Design the fixed body round a robot joint's gears. Heights are z from the joint's mounting face, positive toward the output.

- At −7.5 a 100 mm ring and the limb bolt on: twelve M3 on a 94 mm circle from 15°; four M3 pass through at 0, 90, 180, 270°; 2.5 mm dowel at 210°, same circle. An O-ring in the ring, 86.5 × 1, seals on this face.
- Output bearing: 86 mm outside, −4.5 to −12.5; 2,000 N side load.
- Ring gear A: 74 mm, to −28.8; 85.6 mm flange seated at −16.5; six 3 mm dowels, radius 40.8, from 30°; 93 Nm.
- A 61 mm plate turns at −29.2 to −32.7, and a 42 mm plate with a 22 mm bore at −45.4 to −47.4.
- Ring gear B: 54 mm, floating, −36.3 to −48.1; six 3 mm dowels, radius 25.4, from 0°; 22 Nm.
- Shaft seal 18 × 3, from −45.9; rotor bearing 24 × 5, from −50, with spring.
- Motor housing: 88 mm bore from −23.5. Winding, 70 mm inside, from −32.5; rotor cup, 58.8 mm inside, from −35.5.

Grease stays in. 5,000 a year.

Everything here hangs on one axis, so the bores step down from the front: 86, 74, 62.4, then 54 mm. The output bearing's seat and both gear seats are then turned in one chucking, from 6061 bar.

The nose round gear B is 57 mm outside. That leaves 0.9 mm to the rotor cup and a wall of 1.5 mm. Gear B has 0.04 mm of play in its bore, and a groove in front, which leaves 0.9 mm of wall, takes a retaining ring that keeps it on its dowels. Each of these dowels carries 22/(6 × 0.0254) = 144 N, so a full rim is left behind them, 5.4 mm deep, while the web inside it is cut to 2.1 mm. Gear A's dowels carry 380 N each and sit 6.5 mm deep, at about 19 MPa.

An 87.98 mm spigot centres the motor housing, and an O-ring in its groove keeps dust out of the motor. The closed nose and its shaft seal keep the grease in at the rear, and the ring's O-ring does so at the front face. The rotor bearing's seat opens to the rear.

CAD program (FreeCAD, mm):

```python
"""Gear housing."""

import math
import FreeCAD as App
import Part
from FreeCAD import Vector

BODY_D = 100
RING_SEAM_Z = -7.5
HOUSING_SEAM_Z = -23.5
EDGE = 0.3
RING_HOLES = 12
RING_HOLE_R = 47
SCREWS = 4
THREAD = {2: (0.4, 2.2), 2.5: (0.45, 2.7), 3: (0.5, 3.4), 4: (0.7, 4.5)}
MOUNT_THREAD = 7
SPIGOT_PLAY = 0.02  # H6/h6, finish-turned to a gauge, since it lines up the rotor's two bearings
SEAT = 0.003
OUTPUT_BEARING = (70, 86, 8)
FRONT_BEARING, FRONT_BEARING_Z = (15, 24, 5), -55
INPUT_SEAL, INPUT_SEAL_Z = (14, 18, 3), -48.9
GROOVE_W = 2
GROOVE_DEPTH = 1.15
SPIGOT_ORING_Z = -27
SPRING_SEAT_Z = -49.4
RING_2_D = 74
RING_2_FLANGE_Z = -16.5
KEYS = 6
KEY_D = 3
KEY_R = 40.8
KEY_Z = -23
RING_1_D = 54
RING_1_FRONT_Z = -36.3
KEY_1_R = 25.4
KEY_1_Z = -51.6
RETAINER_D = 55.2
RETAINER_T = 0.8
RETAINER_PLAY = 0.1
SPIGOT_END_Z, CHAMBER_2_Z, STEP_Z, STEP_D, STEP_WALL = -31.3, -29.3, -33.3, 62.4, 1.5
NOSE_D, NOSE_FLOOR_Z, NOSE_WEB_Z, NOSE_END_Z, NOSE_RIM_BORE, NOSE_HUB_D, SEAL_BOSS_D = 57, -48.1, -50.2, -53.5, 45, 30, 21
CLOCK_DOWEL_D = 2.5
CLOCK_ANGLE = 210
STATOR_D = 88


def polar(radius, angle):
    return radius * math.cos(math.radians(angle)), radius * math.sin(math.radians(angle))


def circle_of(radius, count, start=0):
    return [polar(radius, start + k * 360 / count) for k in range(count)]


def broken(corners):
    """The (diameter, z) points of a turned section; a third number on a corner is its chamfer."""
    points = []
    for before, corner, after in zip(corners[-1:] + corners[:-1], corners, corners[1:] + corners[:1]):
        d, z, *size = corner
        for other in (before, after) if size else ():
            share = size[0] / math.hypot((other[0] - d) / 2, other[1] - z)
            points.append((d + (other[0] - d) * share, z + (other[1] - z) * share))
        if not size:
            points.append((d, z))
    return points


def section(corners):
    """The half section of a turned piece, to be revolved about z."""
    points = [Vector(d / 2, 0, z) for d, z in broken(corners)]
    return Part.Face(Part.makePolygon(points + points[:1]))


def groove(d, middle_z):
    """An O-ring groove in a shaft of diameter d, from front to rear."""
    front, rear, root = middle_z + GROOVE_W / 2, middle_z - GROOVE_W / 2, d - 2 * GROOVE_DEPTH
    return [(d, front), (root, front), (root, rear), (d, rear)]


def holes(points, z, way, d, depth, mouth=0.2, thread=None):
    """Holes with a chamfered mouth, from the face at z along way (1 or -1). A blind thread has its tap drill beyond it."""
    corners = [(0, 0), (d + 2 * mouth, 0), (d, mouth), (d, depth)] if mouth else [(0, 0), (d, 0), (d, depth)]
    if thread:
        pitch = THREAD[d][0]
        d, depth = d - pitch, depth + 2 * pitch
        corners += [(d, corners[-1][1]), (d, depth)]
    corners.append((0, depth + d / 2 * math.tan(math.radians(20))))
    hole = section([(a, way * b) for a, b in corners]).revolve(Vector(0, 0, 0), Vector(0, 0, 1), 360)
    return [hole.translated(Vector(x, y, z)) for x, y in points]


RING_HOLES_AT = circle_of(RING_HOLE_R, RING_HOLES, 180 / RING_HOLES)
RING_SCREWS_AT = circle_of(RING_HOLE_R, SCREWS)
CLOCK_AT = [polar(RING_HOLE_R, CLOCK_ANGLE)]
KEYS_AT, KEYS_1_AT = circle_of(KEY_R, KEYS, 180 / KEYS), circle_of(KEY_1_R, KEYS)
DOWEL_ROOM = 0.5
KEY_DEPTH, KEY_1_DEPTH = RING_2_FLANGE_Z - KEY_Z + DOWEL_ROOM, NOSE_FLOOR_Z - KEY_1_Z + DOWEL_ROOM
SPIGOT_D, SEAL_BOSS_Z, RETAINER_Z = STATOR_D - SPIGOT_PLAY, INPUT_SEAL_Z + INPUT_SEAL[2], RING_1_FRONT_Z + RETAINER_T + RETAINER_PLAY
GEAR_HOUSING = [
    (OUTPUT_BEARING[1], RING_SEAM_Z, EDGE), (BODY_D, RING_SEAM_Z, EDGE), (BODY_D, HOUSING_SEAM_Z, EDGE),
    (SPIGOT_D, HOUSING_SEAM_Z), *groove(SPIGOT_D, SPIGOT_ORING_Z), (SPIGOT_D, SPIGOT_END_Z, 0.6),
    (STEP_D + 2 * STEP_WALL, SPIGOT_END_Z), (STEP_D + 2 * STEP_WALL, STEP_Z - STEP_WALL, 0.5), (NOSE_D, STEP_Z - STEP_WALL),
    (NOSE_D, NOSE_END_Z, 0.6), (NOSE_RIM_BORE, NOSE_END_Z), (NOSE_RIM_BORE, NOSE_WEB_Z), (NOSE_HUB_D, NOSE_WEB_Z),
    (NOSE_HUB_D, FRONT_BEARING_Z + 0.2, EDGE),
    (FRONT_BEARING[1] + SEAT, FRONT_BEARING_Z + 0.2, EDGE), (FRONT_BEARING[1] + SEAT, SPRING_SEAT_Z),
    (INPUT_SEAL[1] - 2, SPRING_SEAT_Z), (INPUT_SEAL[1] - 2, INPUT_SEAL_Z), (INPUT_SEAL[1], INPUT_SEAL_Z), (INPUT_SEAL[1], SEAL_BOSS_Z, EDGE),
    (SEAL_BOSS_D, SEAL_BOSS_Z), (SEAL_BOSS_D, NOSE_FLOOR_Z), (RING_1_D, NOSE_FLOOR_Z),
    (RING_1_D, RING_1_FRONT_Z), (RETAINER_D, RING_1_FRONT_Z), (RETAINER_D, RETAINER_Z), (RING_1_D, RETAINER_Z), (RING_1_D, STEP_Z, 0.5),
    (STEP_D, STEP_Z), (STEP_D, CHAMBER_2_Z, EDGE), (RING_2_D, CHAMBER_2_Z), (RING_2_D, RING_2_FLANGE_Z, 0.5),
    (OUTPUT_BEARING[1], RING_2_FLANGE_Z)]

housing = section(GEAR_HOUSING).revolve(Vector(0, 0, 0), Vector(0, 0, 1), 360)
housing = housing.cut(holes(RING_HOLES_AT, RING_SEAM_Z, -1, 3, MOUNT_THREAD, thread=True))
housing = housing.cut(holes(RING_SCREWS_AT, RING_SEAM_Z, -1, THREAD[3][1], RING_SEAM_Z - HOUSING_SEAM_Z))
housing = housing.cut(holes(KEYS_AT, RING_2_FLANGE_Z, -1, KEY_D, KEY_DEPTH))
housing = housing.cut(holes(KEYS_1_AT, NOSE_FLOOR_Z, -1, KEY_D, KEY_1_DEPTH, 0))
housing = housing.cut(holes(CLOCK_AT, RING_SEAM_Z, -1, CLOCK_DOWEL_D, RING_SEAM_Z - HOUSING_SEAM_Z))

result = housing
Part.show(result)
```
